A mower's 2.6 kg battery drops straight down into its shaft and must stay there if the machine tips over, yet come out with one finger and no tools, in damp air. The part is fixed on two bosses, 12 mm apart across the machine, for 2.9 mm screws; from their tops, the shoulder of the seated pack lies 49.6 mm lower, and its front face 17 mm behind the screws. The shaft's front wall stands 8 mm ahead of the pack, from 20 mm below the bosses' tops downward, and 2,000 mowers a year need one each.

One leaf of spring steel can be catch, spring and finger tab together. It is cut by laser from 0.76 mm stainless strip, 22 mm wide, and bent once.

From the bosses the leaf runs 50 mm down and back, 18° off upright. Its end stands 2 mm above the pack's shoulder and 5 mm over it. The pack's edge slides down the slope and pushes the leaf forward, and the leaf then springs back over the shoulder.

To let the pack out, a finger bends the end forward by about 6 mm. That takes 22 N at the tip and gives 3 × 190,000 × 0.76 × 6 / (2 × 50²) = 520 MPa at the root. Beside the screw holes only 15.6 mm of the width is left, a section modulus of 15.6 × 0.76² / 6 = 1.5 mm³, and the lever is 52 mm: up to 22 × 52 / 1.5 = about 760 MPa. Strip of spring temper, which yields only above 950 MPa, stands both many times.

If the mower lies on its back, the pack pushes the leaf's end further over its shoulder, not off it. The pack's 26 N, 22 mm from the screws, then cause 26 × 22 / 1.5 = about 380 MPa beside their holes, which the strip also stands.

CAD program (CadQuery, mm):

```python
"""Battery catch. The pack pushes it aside on its way in; a finger presses it forward to let the pack out.

Drawn at its place in the mower: the origin lies on the ground under the rear axle, the nose points to -y and z runs up.
The bosses' tops are at z = 374, the screws at y = -63."""

import math
import cadquery as cq

BEND_R = 3.2
CATCH_AT = (77, -68, 374)
CATCH_W = 22
CATCH_T = 0.76
CATCH_FOOT = 11.5
CATCH_L = 50
CATCH_BEND = 72
CATCH_HOLES = [(5, y) for y in (-6, 6)]  # along the leaf and across it

CATCH_SCREWS = [(-aside, along) for along, aside in CATCH_HOLES]

x, y, z = CATCH_AT
bend = math.radians(CATCH_BEND)
inner = (CATCH_FOOT, 0)
outer = (CATCH_FOOT + CATCH_T * math.tan(bend / 2), CATCH_T)
tip = (CATCH_FOOT + CATCH_L * math.cos(bend), -CATCH_L * math.sin(bend))
outer_tip = (tip[0] + CATCH_T * math.sin(bend), tip[1] + CATCH_T * math.cos(bend))

catch = (
    cq.Workplane("YZ", origin=(x - CATCH_W / 2, y, z))
    .polyline([(0, 0), inner, tip, outer_tip, outer, (0, CATCH_T)])
    .close()
    .extrude(CATCH_W)
)
for (along, up), r in [(inner, BEND_R), (outer, BEND_R + CATCH_T)]:
    catch = catch.edges("|X").edges(cq.selectors.NearestToPointSelector((x, y + along, z + up))).fillet(r)

screws = cq.Workplane("XY", origin=CATCH_AT).pushPoints(CATCH_SCREWS).circle(3.2 / 2).extrude(CATCH_T)

result = catch.cut(screws)
```
